- Holds the stepper that drives a sampler's belt axis, on a flat floor plate.
- Datum: the point on the floor below the shaft, in the plane of the motor's face; y runs along the shaft.
- Motor: 42.3 mm square, 22 mm pilot, four M3 on a 31 mm square. Shaft 24.3 mm above the floor.
- Belt: centred at y 15, running along x. It pulls with up to 47 N of drive force. The pulley is 16 mm across.
- Floor screws: M3 from below, at x ±10, y 14.
- Room: a side wall 24 mm from the shaft. A carriage passes behind, from y 5 on, 27 mm above the floor.
- Dry interior, 200 a year.

The belt pulls sideways, along the bracket's own face. A plain angle is stiff in that direction, so it needs no ribs: 47 N at 24.3 mm gives 1,140 N mm, and 42 mm of 2 mm sheet on edge bends at about 2 MPa. The twist is the greater load on the upright: the belt runs 14 mm behind the sheet's middle, which gives 660 N mm and about 12 MPa of shear. The belt's set tension adds to the drive force, but even twice the pull makes only 24 MPa, and 5052-H32 yields in tension at about 160 MPa, in shear at a little over half of that. I laser-cut it from 5052 with one bend, and drill the motor's holes after bending so that the shaft's height doesn't depend on the fold.

The upright is 42 mm wide, as the motor is, and keeps 3 mm from the side wall. It has a 22.3 mm hole for the pilot and four 3.4 mm holes.

The foot turns back under the pulley and is 21 mm deep. That puts its screws 1 mm from the belt's plane, so the pull hardly turns the foot. Two 4.2 mm holes take pressed-in M3 nuts, because the screws come from below and the pulley covers the foot. The upright ends at y 2, which leaves the carriage 3 mm, less the motor screws' low heads.

CAD program (build123d, mm):

```python
"""Motor bracket. Angle for the X motor"""

import math
from build123d import *

UP = (0, 0, 1)
RIGHT = (1, 0, 0)
FRONT = (0, -1, 0)
BACK = (0, 1, 0)
SIDES = (-1, 1)
CLEAR = {2: 2.2, 2.5: 2.7, 3: 3.4, 4: 4.5}
SHEET = 2
PLATE = 3
CLINCH_HOLE = {3: 4.2, 4: 5.4}
FOOT_H = 5
CHASSIS_Z = FOOT_H + SHEET
FLOOR_Z = CHASSIS_Z + PLATE
PULLEY_D = 12.22
BELT_T = 0.6
BELT_BACK = PULLEY_D / 2 + BELT_T
PILOT_D = 22
X_MOTOR = (42.3, 31, 40, 22)
TONGUE_Z = 41
X_BELT_Z = TONGUE_Z - BELT_BACK
MOTOR_FOOT_SCREWS = [(s * 10, 14) for s in SIDES]
HANG = (Align.CENTER, Align.CENTER, Align.MAX)
CUT = Mode.SUBTRACT


def facing(spot, out, x=None):
    """A place at spot whose z looks along out."""
    return Location(Plane(spot, x_dir=x, z_dir=out))


def profile(plane, corners, depth, r=0, mode=Mode.ADD):
    """A polygon extruded from a plane; its corners have radius r, or their own as a third number."""
    with BuildSketch(plane) as sketch:
        Polygon(*[c[:2] for c in corners], align=None)
        for u, v, radius in [(*c, r)[:3] for c in corners]:
            if radius:
                fillet(sketch.vertices().sort_by_distance((u, v, 0))[0], radius)
    extrude(sketch.sketch, depth, dir=plane.z_dir, mode=mode)


def bore(spots, out, d, depth, lead=0):
    """Holes into the face that looks along out, with a 45 degree lead-in."""
    with Locations(*[facing(spot, out) for spot in spots]):
        Cylinder(d / 2, depth, align=HANG, mode=CUT)
        if lead:
            Cone(d / 2, d / 2 + lead, lead, align=HANG, mode=CUT)


def flange(spot, along, leg, length, reach, t, mitre=(False, False)):
    """A square bend of inside radius t and its leg. spot: the outside corner where the bend begins; the wall rises from it along along x leg."""
    plane = Plane(spot, x_dir=leg, z_dir=along)
    profile(plane, [(0, 0, 2 * t), (reach, 0), (reach, t), (t, t, t), (t, 2 * t + 1), (0, 2 * t + 1)], length)
    flat = Plane(spot, x_dir=leg, z_dir=plane.y_dir)
    for cut, end, way in zip(mitre, (0, -length), (-1, 1)):
        if cut:
            profile(flat, [(2 * t, end), (reach, end), (reach, end + way * (reach - 2 * t))], t, mode=CUT)


def at_z(spots, z):
    return [(x, y, z) for x, y in spots]


def square(side):
    return [(a * side / 2, b * side / 2) for a in SIDES for b in SIDES]


def along_y(y):
    """A plane at y with (u, v) = (x, z); it extrudes toward the front."""
    return Plane.XZ.offset(-y)


frame, holes, _, _ = X_MOTOR
half, z = math.floor(frame / 2), X_BELT_Z - FLOOR_Z
with BuildPart() as part:
    profile(along_y(SHEET), [(-half, 2 * SHEET), (half, 2 * SHEET), (half, z + half, 3), (-half, z + half, 3)], SHEET)
    flange((-half, 0, 0), RIGHT, BACK, 2 * half, 21, SHEET)
    bore([(0, 0, z)], FRONT, PILOT_D + 0.3, SHEET)
    bore([(x, 0, z + v) for x, v in square(holes)], FRONT, CLEAR[3], SHEET)
    bore(at_z(MOTOR_FOOT_SCREWS, SHEET), UP, CLINCH_HOLE[3], SHEET)

result = part.part
```
